Rotor vibration must not reach the camera of a survey drone. Camera and gimbal, with the plate that they hang from, weigh about 1 kg and hang on four of these parts. Each one joins two parallel aluminium sheets, 2.5 mm thick, with 15.5 mm of free space between them. Both have a 6.6 mm hole on a common axis, which leans 45 degrees from vertical. That is about 2.5 N of weight on each part, and three times as much in a hard landing; separate wire ropes catch the camera if one tears. It must stay equally soft from frost to summer heat, and be fitted without screws or glue. 80,000 a year.

Silicone hardly changes its stiffness between frost and heat, which settles the material. I press the part in a split mould round a core pin.

The middle is a 14 mm ball. A 3.8 mm bore runs up through it from the lower end and stops 4 mm past the centre. It softens the ball only a little: it takes 6% of the section at the middle and 18% at the narrow lower end, so a solid ball would be about a tenth stiffer. The softness has to come from a soft grade of silicone. The stiffness itself is to be tested.

At each end an 11 mm shoulder rests on the inner face of a sheet, so the shoulders are 15.5 mm apart. A 6.6 mm neck, 2.5 mm long, fills the hole, and a 9.6 mm lip grips behind it. The lip's outer side tapers, so it enters easily.

The upper end also has a tail, 10 mm long and 3 mm thick. Pulling it stretches the solid end thin enough to slip through the hole. The lower end is hollow and folds inward as the second sheet is pushed over it.

The part in CadQuery (millimetres):

```python
"""Damper ball. Bored silicone ball with a neck and a lip at each end, and a tail to pull it through its hole."""

from math import cos, radians, sin
import cadquery as cq


def sind(angle):
    return sin(radians(angle))


def cosd(angle):
    return cos(radians(angle))


BELLY_Z = 250
SHEET_T = 2.5
WING = 45
BRACKET_BEND = 36
PLATE_BEND = 32
PLATE_Z = 226
BRACKET_Z = BELLY_Z - SHEET_T
DAMPER_NECK = 6.6
DAMPER_L = (BRACKET_BEND - PLATE_BEND) * sind(WING) + (BRACKET_Z - PLATE_Z) * cosd(WING) - SHEET_T


half, neck = DAMPER_L / 2, DAMPER_NECK / 2
end = [
    (4, half - 2.2),
    (5.5, half - 1.4),
    (5.5, half),
    (neck, half),
    (neck, half + SHEET_T),
    (4.8, half + SHEET_T),
    (4.8, half + SHEET_T + 1),
    (3, half + SHEET_T + 2.4),
]
tip = end[-1][1]
profile = [
    (0, -tip),
    *[(r, -z) for r, z in end[::-1]],
    *end,
    (1.5, tip + 1),
    (1.3, tip + 10),
    (0, tip + 10),
]

stem = cq.Workplane("XZ").polyline(profile).close().revolve(360, (0, 0, 0), (0, 1, 0))
bore = cq.Workplane("XY", origin=(0, 0, -tip)).circle(3.8 / 2).extrude(tip + 4, taper=1)
damper = cq.Workplane("XY").sphere(7).union(stem).cut(bore)

result = damper
```
